In the foot of an industrial robot, cables rise through the middle of an oil-filled swing reducer. This part is the fixed wall between oil and cables, and it needs a clear way of at least 75 mm for cables and plugs. It is fitted from below into the iron base: a 100 mm bore, 24 mm long, whose lower edge is the datum, with a flat recess 138 mm across around it. Above, it passes through a turning gear with a 104 mm bore. A lip seal for a 100 mm shaft, its lip 195.5 mm above the datum and facing down to the oil, turns round it by ±170° at up to 100°/s. A rubber cap lies 207 mm above the datum. The oil is at up to 0.3 bar and must not leak at the base either. 400 are needed a year.

Two seals meet on this tube: one stands still in the base, one rubs near the top. I turn it from thick C45 tube, which can be hardened locally. The land under the lip is hardened and plunge-ground; the rest is blackened.

The outside is 99.9 mm, so it slides into the 100 mm bore and suits the seal. An 88 mm bore gives the cables more than they ask and leaves a wall of 6 mm. An O-ring groove 12 mm above the datum, in the middle of the base's bore, closes the lower joint. Under its 96 mm root 4 mm of wall remain.

The tube enters the seal against its lip, so the last 6 mm taper to 94.5 mm. The full diameter runs to 199 mm, 3.5 past the lip, and the end at 205 mm stays 2 mm below the cap.

A flange, 136 x 8 mm, lies in the recess and takes four M6 screws on a 118 mm circle, outside the oil.

The model, in FreeCAD:

```python
"""Cable sleeve."""

import math
import FreeCAD as App
import Part
from FreeCAD import Vector

CLEAR = {6: 6.6}


def polar(radius, angle):
    return radius * math.cos(math.radians(angle)), radius * math.sin(math.radians(angle))


def circle_of(diameter, count, start=0):
    return [polar(diameter / 2, start + k * 360 / count) for k in range(count)]


MILLED_PLAY = 0.1  # off a spigot whose bore is too large for the boring head
LIP_CONES = {100: (94.5, 6)}  # DIN 3760, by shaft: small end and length of the cone that opens a seal's lip
CORD = 2.5
SEAL_BORE = 100
FLANGE_BORE, FLANGE_OUTSIDE, FLANGE_WIDTH = 88, 136, 8
SLEEVE_LONG, SLEEVE_RING = 205, 12
CHAMFER = 0.5


def ring_groove(diameter, middle):
    """The groove (root, from, to) of an O-ring in a spigot."""
    return diameter - 1.6 * CORD, middle - 0.66 * CORD, middle + 0.66 * CORD


bore = FLANGE_BORE / 2
flange = FLANGE_OUTSIDE / 2
spigot = (SEAL_BORE - MILLED_PLAY) / 2
small, long = LIP_CONES[SEAL_BORE]
root, z0, z1 = ring_groove(SEAL_BORE, SLEEVE_RING)

# Half the section, as (radius, height)
profile = [
    (bore + CHAMFER, -FLANGE_WIDTH),
    (flange - CHAMFER, -FLANGE_WIDTH),
    (flange, -FLANGE_WIDTH + CHAMFER),
    (flange, -CHAMFER),
    (flange - CHAMFER, 0),
    (spigot, 0),
    (spigot, z0),
    (root / 2, z0),
    (root / 2, z1),
    (spigot, z1),
    (spigot, SLEEVE_LONG - long),
    (small / 2, SLEEVE_LONG),
    (bore + CHAMFER, SLEEVE_LONG),
    (bore, SLEEVE_LONG - CHAMFER),
    (bore, -FLANGE_WIDTH + CHAMFER),
]
points = [Vector(r, 0, z) for r, z in profile]
section = Part.Face(Part.makePolygon(points + points[:1]))
sleeve = section.revolve(Vector(0, 0, 0), Vector(0, 0, 1), 360)

screws = [
    Part.makeCylinder(CLEAR[6] / 2, FLANGE_WIDTH + 1, Vector(x, y, -FLANGE_WIDTH - 0.5))
    for x, y in circle_of(118, 4, 45)
]

result = sleeve.cut(screws)
Part.show(result)
```
